A gripper's piston needs a soft stop on each face. There are two pistons, so 1,600 pads a year.

The seat is a round recess in the piston's face, 2 mm deep: 40 mm across for the first 0.8 mm, then 42 mm down to its floor. On one side a 20 mm rod passes through the middle, on the other a screw head of 16 mm. The pad must stand 1 mm above the piston's face and stay put without glue, through strokes in both directions.

It lands on surfaces that are flat to 0.2 mm between 24 and 40 mm across, apart from small slots, holes and chamfers. The moving parts weigh about 3.3 kg with the finger and arrive at 167 mm/s; after that the piston may lean on the pad with up to 2,494 N. Expect compressed air with traces of oil and grease, at 5 to 60 °C.

The blow is small: 0.5 x 3.3 kg x (0.167 m/s)² = 0.046 J. A plain ring of solid rubber will do, and nitrile stands oil and grease. It is pressed and cured in a two-part mould.

The ring is 3 mm thick, which fills the 2 mm recess and leaves 1 mm to squeeze. At its foot is a flange 41.6 across and 1.1 thick. It is pushed past the 40 mm lip and springs out beneath it, so the pad needs no glue and can be replaced. The body above is 39.6 across and passes inside the lip.

The bore is 24 mm at the foot and tapers slightly, which still clears the 20 mm rod. The top face has about 765 mm², so a resting piston presses with 3.3 MPa. The outside tapers away on both sides of the flange's top edge, where the mould parts. How far the rubber settles under that load has to be tested.

The part in FreeCAD (millimetres):

```python
"""End pad. Origin under the flange."""

import FreeCAD as App
import Part
from FreeCAD import Vector

EDGE_BREAK = 0.3
PAD_D, PAD_BORE, PAD_T, PAD_FLANGE_D, PAD_FLANGE_T = 39.6, 24, 3, 41.6, 1.1


def half_section(points):
    """A turned outline, given as (radius, z)."""
    corners = [Vector(r, 0, z) for r, z in points]
    return Part.Face(Part.makePolygon(corners + corners[:1]))


bore, body, flange = PAD_BORE / 2, PAD_D / 2, PAD_FLANGE_D / 2
pad = half_section([
    (bore, 0),
    (flange - EDGE_BREAK, 0),
    (flange, PAD_FLANGE_T),
    (body, PAD_FLANGE_T),
    (body - EDGE_BREAK, PAD_T),
    (bore - EDGE_BREAK, PAD_T),
]).revolve(Vector(0, 0, 0), Vector(0, 0, 1), 360)

result = pad
Part.show(result)
```
